Each serving tray on our robot lies loose in a carrier, so that it can be lifted out and washed. One carrier design must serve as both the upper and the lower one: 300 a year.

Datum is the middle of the carrier's underside. The tray is 443 x 300 mm over its rim. Its underside is about 423 mm wide, and the rim's underside is 24.4 mm above it. A well of 300 x 190 mm with 20 mm corners sinks 4.5 mm below the tray's floor and should locate it; nothing may stick out below the carrier.

The upper carrier stands on four M5 studs, 196 mm to each side, 45 mm behind and 95 mm ahead. They are pressed into it, flush with its top, as the tray lies over them. Side plates that link both carriers are screwed on with M4, 222.5 mm out, 95 mm ahead and behind, 17 mm up. The load is 15 kg, spread out. Fingers reach under it.

A sheet with a window and two upturned sides does all of this. The tray's well drops into the window, 301 x 191 mm, and locates the tray. At 4.76 mm the sheet is just thicker than the well is deep, so the underside stays flush.

The sides are 27 mm high, tapped M4 for the side plates, and end about 2 mm under the tray's rim. The carrier is 240 mm long, so the rim covers it in front and behind.

Beside the window only two strips of 24.5 mm carry the span between the studs. With 147 N spread over 392 mm, the moment is 7.2 N m and the stress 39 MPa. The sag is under 4 mm, even without the tray's help. The lower carrier hangs by its sides, 445 mm apart: the same load makes 8.2 N m, 44 MPa and a sag of up to 5.5 mm there. That is still under a third of the stress at which the alloy yields.

Aluminium 5052-H32 bends well at a 7.2 mm radius. The cut edges are broken by 0.3 mm for fingers.

The part in FreeCAD (millimetres):

```python
"""Tray frame."""

import FreeCAD as App
import Part
from FreeCAD import Vector

SIDES = (1, -1)  # left, right
THICK = 4.76
THICK_BEND = 7.2  # inside radius in thick aluminium
WELL = (300, 190, 20)
RACK_Y = -290  # the frame's middle in the robot, whose front is toward -y
FRAME_W, FRAME_L, FRAME_H, FRAME_SCREW_Y, FRAME_SCREW_Z = 445, 240, 27, 95, 17
FRAME_BREAK = 0.3  # on the cut edges, which fingers meet under the trays
HAND_Y, STUD_X, STUD_Y = -315, 196, 70  # middle of the four studs in the robot, and their places to either side of it


def rod(d, start, way, length):
    """A round boss or hole from start along way."""
    return Part.makeCylinder(d / 2, length, Vector(*start), Vector(*way))


def grown(size, by):
    """A rounded rectangle's sizes, larger all round."""
    return size[0] + 2 * by, size[1] + 2 * by, size[2] + by


def corners(width, length, about=(0, 0)):
    return [(about[0] + s * width / 2, about[1] + v * length / 2) for s in SIDES for v in SIDES]


def trough(width, length, height, z, radius):
    """A block in the middle of the frame, with its two long bottom edges rounded."""
    block = Part.makeBox(width, length, height, Vector(-width / 2, -length / 2, z))
    bends = [e for e in block.Edges
             if abs(e.CenterOfMass.z - z) < 0.01 and abs(abs(e.CenterOfMass.x) - width / 2) < 0.01]
    return block.makeFillet(radius, bends)


FRAME_STUDS = corners(2 * STUD_X, 2 * STUD_Y, (0, HAND_Y - RACK_Y))


def tray_frame_as_bent():
    x = FRAME_W / 2
    outside = trough(FRAME_W, FRAME_L, FRAME_H, 0, THICK_BEND + THICK)
    inside = trough(FRAME_W - 2 * THICK, FRAME_L + 20, FRAME_H, THICK, THICK_BEND)
    frame = outside.cut(inside)

    # upper corners of the two flanges
    tops = [e for e in frame.Edges
            if abs(e.CenterOfMass.z - FRAME_H) < 0.01 and abs(e.Length - THICK) < 0.01]
    frame = frame.makeFillet(6, tops)

    width, length, radius = grown(WELL, 0.5)
    window = Part.makeBox(width, length, THICK, Vector(-width / 2, -length / 2, 0))
    uprights = [e for e in window.Edges
                if abs(abs(e.CenterOfMass.x) - width / 2) < 0.01 and abs(abs(e.CenterOfMass.y) - length / 2) < 0.01]
    window = window.makeFillet(radius, uprights)

    holes = [rod(5, (px, py, 0), (0, 0, 1), THICK) for px, py in FRAME_STUDS]
    holes += [rod(4, (-x, v * FRAME_SCREW_Y, FRAME_SCREW_Z), (1, 0, 0), FRAME_W) for v in SIDES]
    return frame.cut([window] + holes)


frame = tray_frame_as_bent()
rims = [e for e in frame.Edges
        if len(e.Vertexes) == 2 and round(e.Length, 2) not in (THICK, FRAME_L)]  # both sides of outline and window
result = frame.makeChamfer(FRAME_BREAK, rims)
Part.show(result)
```
